A 2.5 inch drive, up to 70.1 mm wide and 15 high, needs a bed that guards its circuit board, lets it breathe and keeps two plastic rails from spreading. Measured from the connector end at the drive's base, its M3 side holes are 14.0 and 90.6 forward and 3.0 up. The rails' inner faces are 71.2 apart, their underside is 1.3 below the base, and stops stand 100.6 forward. The rails are 3.9 thick, can be pierced, and can be sprung apart for fitting; each pushes outward with about 8 N. In the left rail, clips stand 0.5 proud of the inner face, 45 to 49 forward and 7 to 12 up. The connector must stay free. The bed must stay put before a drive is fitted. 200,000 a year are needed.

Only 1.3 mm lies under the drive, so the bed is 0.5 mm DC01 steel, bent up into two flanges 70.2 apart and painted black. Its floor sits 0.3 below the drive, which hangs on its screws clear of the bends.

- 28 slots, 4.7 × 18.2, open about 2,260 mm². The webs between them are at least 2.8 wide.
- Two hooks on each flange step out 2.3 and point forward, so sliding the plate to its stops locks the rails to it. A sprung lance on each side stops it sliding back.
- The screw holes come within about 1 mm of the bends, so the bends are cut away beneath them to keep the holes round.
- A window in the left flange clears the clips.

A progressive die makes the whole part, with hooks and lances formed in the flat.

The model, in CadQuery:

```python
"""Drive plate. y runs backward, with the drive's connector end at y = 170.6; z = 0 is 7.2 above the drive's base."""

from math import radians, sqrt, tan
import cadquery as cq

BAY_W, DRIVE_END = 70.2, 170.6
SCREW_YS = (DRIVE_END - 90.6, DRIVE_END - 14)
SCREW_D = 3.4
PLATE_T, PLATE_R, PLATE_Z = 0.5, 0.5, -8
FLOOR_Z = PLATE_Z + PLATE_T
SCREW_Z = FLOOR_Z + 0.3 + 3  # the drive hangs on its screws, clear of the plate's bends
PLATE_Y0, PLATE_Y1, TONGUE_HALF, TONGUE_R = 70, 165.5, 34.3, 2.5
FLANGE_TOP, FLANGE_Y1, FLANGE_R = 7.3, 160.5, 1.5
RELIEFS, RELIEF_Z = ((73, 87.5), (145, PLATE_Y1 + 1)), FLOOR_Z + 0.6
SLOT_W, SLOT_L, SLOT_PITCH = 4.7, 18.2, 8.2
ROWS, ROW_Y, ROW_PITCH = (8, 8, 6, 6), 85.5, 21
SLOTS = [((k - (n - 1) / 2) * SLOT_PITCH, ROW_Y + row * ROW_PITCH) for row, n in enumerate(ROWS) for k in range(n)]
LANCE_Y, LANCE_Z, LANCE_L, LANCE_W, LANCE_RISE = 116, -3.7, 20, 2.5, 2.5  # snaps into the rail
KEEPER_YS = (95, 143)
KEEPER_L = 6
KEEPER_W = 3.6
KEEPER_STEP = 2.3
KEEPER_REACH = KEEPER_L - KEEPER_STEP * (sqrt(2) - 1)
PIPE_ZS = (0.7, 3.7)
TOE_YS = (124, 173)
TOE_STEM = 1.6
TOE_L = 1.1
TOE_WINDOW = (TOE_YS[0] - TOE_STEM - TOE_L - 0.8, TOE_YS[0] + TOE_L + 0.6, PIPE_ZS[0] - 1.2, PIPE_ZS[1] + 1.2, 0.5)  # in the flange

half = BAY_W / 2 + PLATE_T
flange_l = FLANGE_Y1 - PLATE_Y0
bay = (
    cq.Workplane("XY", origin=(0, PLATE_Y0, FLOOR_Z))
    .box(BAY_W, flange_l, FLANGE_TOP - FLOOR_Z, centered=(True, False, False))
    .edges("|Y and <Z")
    .fillet(PLATE_R)
)
plate = (
    cq.Workplane("XY", origin=(0, PLATE_Y0, PLATE_Z))
    .box(2 * half, flange_l, FLANGE_TOP - PLATE_Z, centered=(True, False, False))
    .edges("|Y and <Z")
    .fillet(PLATE_R + PLATE_T)
    .cut(bay)
    .edges("|X and >Z")
    .fillet(FLANGE_R)
)

tongue_y0 = RELIEFS[1][0] - 5
tongue = (
    cq.Workplane("XY", origin=(0, tongue_y0, PLATE_Z))
    .box(2 * TONGUE_HALF, PLATE_Y1 - tongue_y0, PLATE_T, centered=(True, False, False))
    .edges("|Z and >Y")
    .fillet(TONGUE_R)
)
plate = plate.union(tongue)

# The bends are cut away under the screw holes
for y0, y1 in RELIEFS:
    relief = (
        cq.Workplane("XY", origin=(0, 0, PLATE_Z))
        .pushPoints([(side * (TONGUE_HALF + half + 1) / 2, (y0 + y1) / 2) for side in (-1, 1)])
        .rect(half + 1 - TONGUE_HALF, y1 - y0)
        .extrude(RELIEF_Z - PLATE_Z)
    )
    plate = plate.cut(relief)

slots = cq.Workplane("XY", origin=(0, 0, PLATE_Z)).pushPoints(SLOTS).slot2D(SLOT_L, SLOT_W, 90).extrude(PLATE_T)
screws = (
    cq.Workplane("YZ")
    .pushPoints([(y, SCREW_Z) for y in SCREW_YS])
    .circle(SCREW_D / 2)
    .extrude(half, both=True)
)
y0, y1, z0, z1, window_r = TOE_WINDOW
window = (
    cq.Workplane("YZ")
    .center((y0 + y1) / 2, (z0 + z1) / 2)
    .rect(y1 - y0, z1 - z0)
    .extrude(-half)
    .edges("|X")
    .fillet(window_r)
)
plate = plate.cut(slots).cut(screws).cut(window)

# The keepers step outward and point forward; a lance keeps the plate from sliding back out of them
x = half - PLATE_T / 2
for y in KEEPER_YS:
    opening = (
        cq.Workplane("XY", origin=(0, 0, LANCE_Z))
        .pushPoints([(side * x, y - KEEPER_L / 2) for side in (-1, 1)])
        .rect(PLATE_T, KEEPER_L)
        .extrude(KEEPER_W / 2, both=True)
    )
    middle = [(x, y + 1), (x, y), (x + KEEPER_STEP, y - KEEPER_STEP), (x + KEEPER_STEP, y - KEEPER_REACH)]
    mitres = [dy * PLATE_T / 2 * tan(radians(22.5)) for dy in (0, 1, 1, 0)]
    inner = [(u - PLATE_T / 2, v - dy) for (u, v), dy in zip(middle, mitres)]
    outer = [(u + PLATE_T / 2, v + dy) for (u, v), dy in zip(middle, mitres)]
    keeper = (
        cq.Workplane("XY", origin=(0, 0, LANCE_Z))
        .polyline(inner + outer[::-1])
        .close()
        .extrude(KEEPER_W / 2, both=True)
    )
    plate = plate.cut(opening).union(keeper).union(keeper.mirror("YZ"))

lance = cq.Workplane("XY").box(PLATE_T, LANCE_L, LANCE_W, centered=(True, False, True))
for side in (-1, 1):
    root = (side * x, LANCE_Y - LANCE_L / 2, LANCE_Z)
    plate = plate.cut(lance.translate(root))
    plate = plate.union(lance.rotate((0, 0, 0), (0, 0, 1), -side * LANCE_RISE).translate(root))

result = plate
```
